The end turns of a 12-slot rotor must not touch the core's end face, and the cord that laces them needs twelve places to hook on. One part does both jobs at each end, so we need 400,000 a year.

Take the core's face as zero, and the axis as centre (mm):
- Core 32 in diameter; parallel teeth 2.4 wide; slot floors flat, 10.8 from the axis.
- A flange on the face, 15 across and 2 high, carries the part. It has two opposite keys, 2 wide, out to 8.3, each in line with a slot.
- Slot liners stand out 2 along the slot walls, and wedges stand out 3. Both are slid in afterwards.
- Coils turn inward from 2 above the face, and reach in to a radius of about 9.8 at 3.6.
- The cord is 0.7 thick and is laid from outside by machine.
- Stay within a radius of 15.7.

It runs at 30,000 rpm and up to 120 °C, and is set in resin with the winding.

Twelve arms cover the teeth, one each, and hold the wire 2 mm off the iron. They are 2.2 mm wide, 0.1 back from each slot wall, so that liners slide through without catching.

At the end of each arm a peg, 0.9 mm wide, reaches from radius 13 to 15.6. It lies between 1 and 3 mm above the core, while the arm stops at 14.3. That leaves an open hook: the 0.7 mm cord drops into the 1 mm gap behind the peg from outside.

The hub is 19 mm across and 3 high, under the turning coils. Its bore is 15.1 with keyways 2.1 wide, so it slides over the flange with 0.05 a side and lines up with the slots.

PA6-GF30 insulates, and its glass keeps the small pegs stiff when warm. The shape has no undercut along the axis, so it is injection moulded with a straight pull.

The part in CadQuery (millimetres):

```python
"""End star. Keeps the end turns off the core; each arm ends in an open peg for the lacing."""

from math import asin, cos, degrees, radians, sin, tan
import cadquery as cq

EDGE = 0.5
PLAY = 0.1
SLOTS = 12
CORE_D = 32
SLOT_PITCH = 360 / SLOTS
SLOT_FLOOR, SLOT_CORNER, TOOTH_W, CORNER = 10.8, 0.6, 2.4, 0.25  # the core's slots and teeth, which the star's windows follow
FLANGE_D, KEY_W, KEY_R = 15, 2, 8.3  # a flange at each face of the stack carries a star, and two keys line that up with the slots
STAR_T, STAR_HUB_R, ARM_R, STAR_CLEAR = 2, 9.5, 14.3, 0.1  # the star's windows stand back from the slots' walls
PEG_W, PEG_R, PEG_END = 0.9, 15.6, 3
PEG_ROOT, PEG_GAP = 13, 1  # a peg stands off the core, and the cord drops in behind it from outside


def polar(r, angle):
    return r * cos(radians(angle)), r * sin(radians(angle))


def slot_angle(r, lining):
    """From the middle of a slot to its wall."""
    return SLOT_PITCH / 2 - degrees(asin((TOOTH_W / 2 + lining) / r))


def slot_room(top, height, lining=0):
    """A slot between two parallel-sided teeth, out to the radius top."""
    lean, floor, a = radians(SLOT_PITCH / 2), SLOT_FLOOR + lining, slot_angle(top, lining)
    floor_y = floor * tan(lean) - (TOOTH_W / 2 + lining) / cos(lean)
    return (
        cq.Workplane("XY")
        .moveTo(*polar(top, a))
        .lineTo(floor, floor_y)
        .lineTo(floor, -floor_y)
        .lineTo(*polar(top, -a))
        .threePointArc((top, 0), polar(top, a))
        .close()
        .extrude(height)
        .edges("|Z")
        .edges("<X")
        .fillet(max(SLOT_CORNER - lining, CORNER))
    )


window = slot_room(CORE_D / 2, STAR_T, -STAR_CLEAR)
star = cq.Workplane("XY").circle(ARM_R).extrude(STAR_T)
for i in range(SLOTS):
    star = star.cut(window.rotate((0, 0, 0), (0, 0, 1), i * SLOT_PITCH))

hub = cq.Workplane("XY").workplane(offset=PEG_GAP).circle(STAR_HUB_R).extrude(PEG_END - PEG_GAP)
pegs = (
    cq.Workplane("XY")
    .workplane(offset=PEG_GAP)
    .polarArray((PEG_ROOT + PEG_R) / 2, SLOT_PITCH / 2, 360, SLOTS)
    .rect(PEG_R - PEG_ROOT, PEG_W)
    .extrude(PEG_END - PEG_GAP)
    .edges("|Z")
    .fillet(CORNER)
)

bore = cq.Workplane("XY").circle((FLANGE_D + PLAY) / 2).extrude(PEG_END)
keys = (
    cq.Workplane("XY")
    .rect(KEY_W + PLAY, 2 * KEY_R + EDGE)
    .extrude(PEG_END)
    .edges("|Z")
    .fillet(CORNER)
)

result = star.union(hub).union(pegs).cut(bore.union(keys))
```
